Inside a drone's body, one piece must guide the battery, carry the circuit board and keep the battery door's hinge in place. Datum: z = 0 under the battery, y toward the tail from the craft's centre.

- Battery 25 x 52 x 9 mm, y -14.5 to 37.5, slid in from the tail. A 2 mm foam pad above it and a 4 mm one at its front end should be squeezed by about a quarter.
- Pull tab, 10 x 0.15 mm, stuck under the battery from y 16 to its tail end.
- Four bosses for 1.7 mm screws, tops at z 0: (±17, -8), (±17, 27).
- Board, 0.8 mm thick, underside at z 17.35, on four rubber grommets at (±11, ±19.2), bore 2.8 mm, lips 1 mm. Its 1.7 x 5 mm tapping screws have 5 mm flanges, which cover the lips.
- Door pins, 2 mm, in open seats: y 35.2, z -1.1, x ±12.9 to ±15.1.
- The door shuts against it at y 44.3, more than 11 mm from the middle.
- Two 1.2 mm battery leads need a grip near y 25.

Moulds have no slides. 100,000 a year.

A closed tunnel would need a slide along its length. Here floor and roof take turns: floor from y -16.5 to 10 and from 25.5 to 32.5, roof only elsewhere. A mould that opens upward then forms it all, in ABS with 1 mm walls.

The bay is 26.2 mm wide at the roof and 10.4 mm high, which squeezes the upper pad from 2 to 1.4 mm. An end wall squeezes the front pad from 4 to 3 mm. Floor edges are bevelled to lead the battery in.

The roofed parts carry four spigots, 2.8 mm across. Their shoulders and tops leave each grommet lip squeezed by 0.2 mm once the screws seat, and driving them harder squeezes no further. But only 0.7 mm of ABS surrounds each 1.4 mm screw hole, and a screw driven too hard strips or splits it: the driver's torque must be set below that on trial pieces.

At the tail the side walls pass 0.1 mm above the door's pins, with a tooth in front of each, and so close their seats. Two noses end at y 44.3 as door stops. A fork with a 1.0 mm slot pinches the leads.

The model, in CadQuery:

```python
"""Battery tray. The brief's z = 0 lies at z = 73.75 (TRAY_Z) here."""

import math
import cadquery as cq

TRAY_WALL = 1
LEAD_IN = 0.3
PLAY = 0.2  # between mouldings
PILOT = 1.35
CLEAR = 1.9
CELL = (25, 52, 9)
CELL_Y = -14.5
TRAY_Z = 73.75
TRAY_HALF = 13.1
TRAY_ROOF = TRAY_Z + CELL[2] + 1.4  # squeezes the cell's pad by 30 %
TRAY_TOP = TRAY_ROOF + TRAY_WALL
TRAY_FLOOR = TRAY_Z - TRAY_WALL
BAY_FRONT = CELL_Y - 3  # squeezes the end pad by 25 %, and takes a cell 1 longer
TRAY_FRONT = -22
FLOORS = [(-16.5, 10), (25.5, 32.5)]  # floor and roof take turns, so that the tray needs no slide
TRAY_SCREWS = [(x, y) for y in (-8, 27) for x in (17, -17)]
DOOR_STOP = (11, 39.5, 44.3)  # the two noses of the tray on which the door shuts: inner edge, start, face
PULL_TAB = (10, 0.15)
FORK_Y, FORK_Z = 24.6, (87.6, 91)  # grips the battery lead, so that no pull reaches its solder joints
SUPPLY_WIRE = 1.2
FORK_SLOT = SUPPLY_WIRE - 0.2  # squeezes the insulation
PIN_D = 2
HINGE = (35.2, TRAY_Z - (PIN_D + PLAY) / 2)
BOARD = (40, 46, 0.8)
BOARD_HOLES = [(x, y) for x in (-11, 11) for y in (-19.2, 19.2)]
BOARD_Z = 91.1
GROMMET_D = 5
GROMMET_LIP = 1
GROMMET_SQUEEZE = 0.2  # of each lip, when the screw seats on the spigot
SPIGOT_D = 2.8
SPIGOT_Z = (BOARD_Z - GROMMET_LIP + GROMMET_SQUEEZE, BOARD_Z + BOARD[2] + GROMMET_LIP - GROMMET_SQUEEZE)


def slope(angle):
    return math.tan(math.radians(angle))


def post(d, z0, z1, draft):
    """A boss, pin or cored hole of diameter d at z0; it widens by the draft toward z1."""
    height = abs(z1 - z0)
    cone = cq.Solid.makeCone(d / 2, d / 2 + height * slope(draft), height, cq.Vector(0, 0, z0), cq.Vector(0, 0, z1 - z0))
    return cq.Workplane(obj=cone)


def pad(x0, x1, y0, y1, z0, z1, draft=0, r=0):
    """A rib, pad or pocket with that outline at z0 and corners of radius r; it widens by the draft toward z1."""
    height = abs(z1 - z0)
    grown = 2 * height * slope(draft)
    base = cq.Plane(((x0 + x1) / 2, (y0 + y1) / 2, z1), (1, 0, 0), (0, 0, z0 - z1))
    solid = cq.Workplane(base).rect(abs(x1 - x0) + grown, abs(y1 - y0) + grown).extrude(height, taper=draft)
    return solid.edges("|Z").fillet(r) if r else solid


def side_profile(corners, x0, x1):
    """A polygon of (y, z) corners, extruded from x0 to x1."""
    return cq.Workplane("YZ", origin=(x0, 0, 0)).polyline(corners).close().extrude(x1 - x0)


def tray_side():
    """The outline of a side wall. Its tail traps the door's pin, then rises under the skin to the door's stop."""
    step = HINGE[0] - (PIN_D + PLAY) / 2
    return [(TRAY_FRONT, TRAY_Z), (step + 3.2, TRAY_Z), (DOOR_STOP[2], TRAY_ROOF), (DOOR_STOP[2], TRAY_TOP), (TRAY_FRONT, TRAY_TOP)]


top, outer, (nose_x, nose_y, end) = TRAY_TOP, TRAY_HALF + TRAY_WALL, DOOR_STOP
y, r = HINGE[0], (PIN_D + PLAY) / 2

tray = side_profile(tray_side(), -outer - 1, outer + 1)
tray = tray.intersect(pad(-outer, outer, TRAY_FRONT + 0.15, end + 1, top, TRAY_Z, 0.6))

for place in TRAY_SCREWS:
    tray = tray.union(pad(-3.2, 3.2, -2.4, 2.4, TRAY_Z, TRAY_Z + TRAY_WALL, r=1.2).translate((*place, 0)))
tray = tray.cut(cq.Workplane("XY", origin=(0, 0, TRAY_Z)).pushPoints(TRAY_SCREWS).circle(CLEAR / 2).extrude(TRAY_WALL))

(a, b), (c, e) = FLOORS
for y0, y1 in ((TRAY_FRONT - 1, BAY_FRONT - TRAY_WALL), (BAY_FRONT, a), (b, c), (e, end + 1)):  # the end wall stands behind the first
    tray = tray.cut(pad(-TRAY_HALF, TRAY_HALF, y0, y1, TRAY_ROOF, TRAY_Z, 0.55))
# the sides are low where they only guide
tray = tray.cut(side_profile([(a + 1, top), (a + 4, TRAY_Z + 3), (b - 4, TRAY_Z + 3), (b - 1, top)], -outer - 1, outer + 1))

for y0, y1 in FLOORS:
    tray = tray.union(pad(-outer, outer, y0 + 0.1, y1 - 0.1, TRAY_FLOOR, TRAY_Z))
    tray = tray.cut(pad(-TRAY_HALF, TRAY_HALF, y0, y1, TRAY_Z, top, 0.55))
    # lead-in for the cell
    tray = tray.cut(side_profile([(y1 - 1.5, TRAY_Z), (y1, TRAY_Z), (y1, TRAY_Z - 0.5)], 0.2 - TRAY_HALF, TRAY_HALF - 0.2))

tray = tray.cut(pad(-6, 6, a + 4, b - 4, TRAY_FLOOR, TRAY_Z, r=3))  # vent under the cell
tray = tray.cut(pad(-TRAY_HALF, TRAY_HALF, e, nose_y, TRAY_ROOF, top))
tray = tray.cut(pad(-nose_x, nose_x, nose_y, end + 1, TRAY_ROOF, top))
tray = tray.cut(pad(-PULL_TAB[0] / 2 - 0.5, PULL_TAB[0] / 2 + 0.5, *FLOORS[1], TRAY_Z - PULL_TAB[1], TRAY_Z))  # way for the pull tab

for hand in (1, -1):
    # tooth before the door's pin
    tray = tray.union(pad(hand * (TRAY_HALF + 0.15), hand * (outer + 0.1), y - r - 1.2, y - r, TRAY_Z, HINGE[1] - r + 0.1))

spigot = (
    post(GROMMET_D - 0.8, SPIGOT_Z[0], top, 0.6)
    .union(post(SPIGOT_D, SPIGOT_Z[1] - LEAD_IN, SPIGOT_Z[0], 0.6))
    .union(post(SPIGOT_D, SPIGOT_Z[1] - LEAD_IN, SPIGOT_Z[1], -30))
    .cut(post(PILOT + 0.05, SPIGOT_Z[1], SPIGOT_Z[1] - 6, -0.6))
)
for place in BOARD_HOLES:
    tray = tray.union(spigot.translate((*place, 0)))

fork = (
    pad(-2.4, 2.4, -TRAY_WALL / 2, TRAY_WALL / 2, FORK_Z[1], top, 0.6)
    .cut(pad(-FORK_SLOT / 2, FORK_SLOT / 2, -1, 1, *FORK_Z, 0.6))
    .cut(pad(-FORK_SLOT / 2, FORK_SLOT / 2, -1, 1, FORK_Z[1] - LEAD_IN, FORK_Z[1], 45))
)
tray = tray.union(fork.translate((0, FORK_Y, 0)))

result = tray
```
